When a trailer jack is wound right out, its nut must meet a firm stop on the screw's lower end. That stop is this piece. The screw has a 1 1/4-4 Acme thread, 31.75 mm across with 6.35 mm lead. A hard push on the crank presses the nut down on the stop with about 60 kN and tries to turn it.

From the screw's lower end, a 6 mm pin, 35 mm long, crosses the screw at 8 mm, and the nut must stop at 32 mm. Its end face is 43 mm across. Two long springs hang beside the screw, 21.7 mm from its axis, and can sway; they must not catch. The thread may start at any angle. The place is greasy, with some salt water, and 4,000 are made a year.

The screw's own thread is the strongest hold at hand, so the collar screws on. Over 32 mm it has about five turns, less what the slot takes: roughly 1,340 mm² of flank, or 45 MPa at 60 kN. C45 carries that without hardening.

Its lower end is slotted across like a castle nut, 7 mm wide for the 6 mm pin. Wherever the thread starts, the slot lines up with the pin every half turn, and that moves the collar by only 3.2 mm. A depth of 14 mm covers this, as the pin's upper side is 11 mm up.

The outside is 38 mm, which hides the pin's ends and leaves 2.7 mm to the springs. Both ends taper by 1.2 mm over 6 mm, so that a swaying spring slides off instead of catching. The collar is turned and threaded from bar, and then the slot is milled.

The part in CadQuery (millimetres):

```python
"""Stop collar. Slotted like a castle nut, and tapered so that a swaying spring slides off it."""

import cadquery as cq

SCREW_D = 31.75
COLLAR_D, COLLAR_L, COLLAR_TAPER, COLLAR_TAPER_L = 38, 32, 1.2, 6  # screwed on the lower end, it ends the lift
CASTLE_W = 7
CASTLE_DEEP = 14

r, end = COLLAR_D / 2, COLLAR_D / 2 - COLLAR_TAPER
collar = (
    cq.Workplane("XZ")
    .polyline(
        [
            (SCREW_D / 2, 0),
            (end, 0),
            (r, COLLAR_TAPER_L),
            (r, COLLAR_L - COLLAR_TAPER_L),
            (end, COLLAR_L),
            (SCREW_D / 2, COLLAR_L),
        ]
    )
    .close()
    .revolve(360, (0, 0, 0), (0, 1, 0))
)
castle = cq.Workplane("XY").box(2 * COLLAR_D, CASTLE_W, CASTLE_DEEP, centered=(True, True, False))

result = collar.cut(castle)
```
